- A conveyor's tail axle can be shifted to tension the belt. This part, one at each end of the axle, passes a jack screw's push to the axle's bolt and clamps the axle once it is set.
- Datum: the bolt's axis, and the outer face of the 6.35 mm side plate.
- The M8 × 40 bolt passes through this part and through a level slot, 9 mm wide, into the axle. The axle's thread is 18 deep and starts at the plate's inner face.
- The M8 jack screw pushes along the slot, level with the bolt and 12.7 out from the plate.
- A fixed sheet lies 23 above the bolt's axis.
- Load: up to 600 N from the jack screw.
- Wet, washed daily at 60 °C. 12 a year.

A plain drilled block does both jobs. It is sawn from 304 stainless flat bar, 25.4 mm square and 19.05 mm thick, with one 9 mm hole for the bolt.

The thickness follows from the jack screw. Its 8 mm shank, centred 12.7 mm from the plate, reaches out to 16.7 mm, so the whole tip lands on the block. It also suits the bolt: 40 - 19.05 - 6.35 leaves 14.6 mm in the axle's 18 mm thread.

The 25.4 mm width bridges the 9 mm slot with 8.2 mm of bearing on each side, and the top stays about 10 mm under the sheet. At 600 N the screw's tip presses with some 17 MPa, so the face needs no hardening.

The part in CadQuery (millimetres):

```python
"""Take-up slider."""

import cadquery as cq

BAR_19 = 19.05
BAR_25 = 25.4
CLEAR = {4: 4.5, 5: 5.5, 6: 6.6, 8: 9, 10: 11, 12: 13.5, 14: 15.5}

result = (
    cq.Workplane("XY")
    .rect(BAR_25, BAR_25)
    .extrude(BAR_19)
    .faces(">Z")
    .workplane()
    .hole(CLEAR[8])
)
```
